Rear half of a toy robot's round head; it holds the loudspeaker. Datum: head centre, x right, y forward, z up. White, unpainted, 100,000 a year.

- The front half ends at y 0. Its outline has flats at x ±32 and arcs of 40.3 mm radius cresting at z ±32.8.
- The front half's three screw bosses, 5.6 mm across with pilots for 2.6 mm screws, end at y −2, at (x, z) = (0, 27.5) and (±24.7, −15.5).
- The neck is a vertical tube of 22 mm diameter. It has 3.55 mm holes along y at z −27 and −18.5, which must keep the head upright.
- The speaker is 28 mm across and 5 mm deep and fires backward, centred near z 0.8.
- At each flat an ear cap's tenon, 10 mm along y and 16 mm high, crosses the seam centrally. Its lugs sit 2 mm inside and must be trapped.

I continue the front's outline by turning the same arc about the x axis, so the halves meet flush and the back is half as deep as the head is high. The wall is 1.8 mm, which also fits between the ear caps and their lugs. Half of each tenon's opening and half of the neck's are cut into the seam, so closing the head traps all three.

Two 3.4 mm pegs on a 1.4 mm web enter the neck's holes; 8.5 mm apart, they stop it nodding.

The speaker drops into a ring and is bonded to a ledge at y −26.5. Behind it are 17 holes of 2.3 mm, about 70 mm² of opening.

Three tubes take screws from behind. Their 5.8 mm recesses, 1.2 mm deep, centre the front's bosses and so align the halves.

White ABS, injection moulded, suits a shell with this much inside. Posts, ring and holes all lie along y, so the mould needs no side core.

CAD program (CadQuery, mm):

```python
"""Head back."""

import math
import cadquery as cq

WALL = 1.8
RIB = 1.4
DRAFT = 0.7
PLAY = 0.15
LEAD = 0.3  # lead-in of posts and recesses
CLEAR_D = 2.8
BOSS_D = 5.6
WELL_D, TUBE_D, WELL_FLOOR, SPIGOT = 5.2, 7.8, 1.6, 1.2
HEAD_SEAT = -2
SHOULDER_Z = 288
HEAD_Z = 350.5
HEAD_R, HEAD_HALF, HEAD_ARC = 32.8, 32, 40.3
HEAD_SCREWS = [(0, 27.5), (-24.7, -15.5), (24.7, -15.5)]
HEAD_BAND = [(15, 28, 2), (12.6, 23, 8), (12.6, 3, 8), (17.3, -9, 4), (0, -17.3, 20)]
GRILLE_D, GRILLE_RINGS, GRILLE_Z = 2.3, (5.6, 10), 0.8
EAR_SPIGOT = (5, 8)
NECK_D, NECK_PEG_D, NECK_PEGS = 22, 3.4, (19, 35.5, 44)  # pegs above the shoulder line
SPEAKER_D = 28
SPEAKER_Y = -26.5


def widening(length, degrees):
    return length * math.tan(math.radians(degrees))


def turned(profile, u=0, v=0):
    """A revolved profile of (radius, y) corners, its axis at x = u, z = v."""
    return cq.Workplane("XY").polyline(profile).close().revolve(360, (0, 0, 0), (0, 1, 0)).translate((u, 0, v))


def post(u, v, d, tip, root, draft=0.55):
    """A pin with a lead-in at its tip, widening toward its root."""
    wide = d / 2 + widening(tip - root, draft)
    return turned([(0, tip), (d / 2 - LEAD, tip), (d / 2, tip - LEAD), (wide, root), (0, root)], u, v)


def tube(u, v, seat, out):
    """The tube round a screw's well, from beyond the seat out to the wall."""
    return post(u, v, TUBE_D, seat + SPIGOT, out)


def well(u, v, seat, out):
    """The well for a screw's head, its clearance hole, and the recess that centres the boss."""
    wide = WELL_D / 2 + widening(seat - out, 0.55)
    floor, recess = seat - WELL_FLOOR, BOSS_D / 2 + 0.1
    mouth = [
        (0, seat + 2),
        (recess + LEAD + 0.05, seat + 2),
        (recess + LEAD + 0.05, seat + SPIGOT + 0.05),
        (recess, seat + SPIGOT - LEAD),
    ]
    return turned(
        [*mouth, (recess, seat), (CLEAR_D / 2, seat), (CLEAR_D / 2, floor), (WELL_D / 2, floor), (wide, out), (0, out)],
        u,
        v,
    )


def head_ball(inset):
    arc, drop = HEAD_ARC - inset, HEAD_ARC - HEAD_R
    end = HEAD_HALF + 0.5
    rim = math.sqrt(arc**2 - end**2) - drop
    return (
        cq.Workplane("XZ")
        .moveTo(-end, -rim)
        .threePointArc((0, drop - arc), (end, -rim))
        .lineTo(end, 0)
        .lineTo(-end, 0)
        .close()
        .revolve(360, (0, 0, 0), (1, 0, 0))
    )


def head_form(inset):
    sides = cq.Workplane("XZ").rect(2 * (HEAD_HALF - inset), 90).extrude(45, taper=DRAFT)
    return head_ball(inset).intersect(sides)


# raised band, each pair of corners with its own radius
corners = [(-u, v) for u, v, _ in HEAD_BAND] + [(u, v) for u, v, _ in reversed(HEAD_BAND[:-1])]
band = cq.Sketch().polygon([*corners, corners[0]])
for u, v, radius in HEAD_BAND:
    pair = cq.selectors.BoxSelector((-u - 0.1, v - 0.1, -1), (u + 0.1, v + 0.1, 1))
    band = band.reset().vertices(pair).fillet(radius)
band = cq.Workplane("XZ").placeSketch(band.reset()).extrude(40, taper=DRAFT)

shell = head_form(0).union(head_ball(-0.45).intersect(band)).cut(head_form(WALL))

speaker_seat = turned(
    [
        (12, -40),
        (12, SPEAKER_Y),
        (SPEAKER_D / 2 + 0.05, SPEAKER_Y),
        (SPEAKER_D / 2 + 0.15, -24),
        (15.4, -24),
        (15.7, -40),
    ],
    0,
    GRILLE_Z,
)

# two pegs keep the head upright on the neck
low, high = (z + SHOULDER_Z - HEAD_Z for z in NECK_PEGS[1:])
neck_pegs = [post(0, z, NECK_PEG_D, 3 - NECK_D / 2, -40) for z in (low, high)]
web_y = -NECK_D / 2 - 0.4
web_root = RIB / 2 + widening(web_y + 40, 0.5)
web = (
    cq.Workplane("XY", origin=(0, 0, low - 4))
    .polyline([(-web_root, -40), (web_root, -40), (RIB / 2, web_y), (-RIB / 2, web_y)])
    .close()
    .extrude(high - low + 4)
)

# posts and ribs end inside the wall
room = head_form(WALL / 2)
for feature in [speaker_seat, *neck_pegs, web, *(tube(*at, HEAD_SEAT, -40) for at in HEAD_SCREWS)]:
    shell = shell.union(feature.intersect(room))

# openings in the seam for the ear caps and the neck
ears = (
    cq.Workplane("XZ", origin=(0, 1, 0))
    .rect(80, 2 * (EAR_SPIGOT[1] + PLAY))
    .extrude(1 + EAR_SPIGOT[0] + PLAY, taper=DRAFT)
)
neck = cq.Workplane("XY", origin=(0, 0, -40)).circle(NECK_D / 2 + PLAY).extrude(40 - 28.9)
shell = shell.cut(ears).cut(neck)

for at in HEAD_SCREWS:
    shell = shell.cut(well(*at, HEAD_SEAT, -40))

grille = cq.Workplane("XZ", origin=(0, -28, GRILLE_Z)).circle(GRILLE_D / 2)
for ring in GRILLE_RINGS:
    grille = grille.polarArray(ring, 0, 360, 8).circle(GRILLE_D / 2)
shell = shell.cut(grille.extrude(8))

result = shell
```
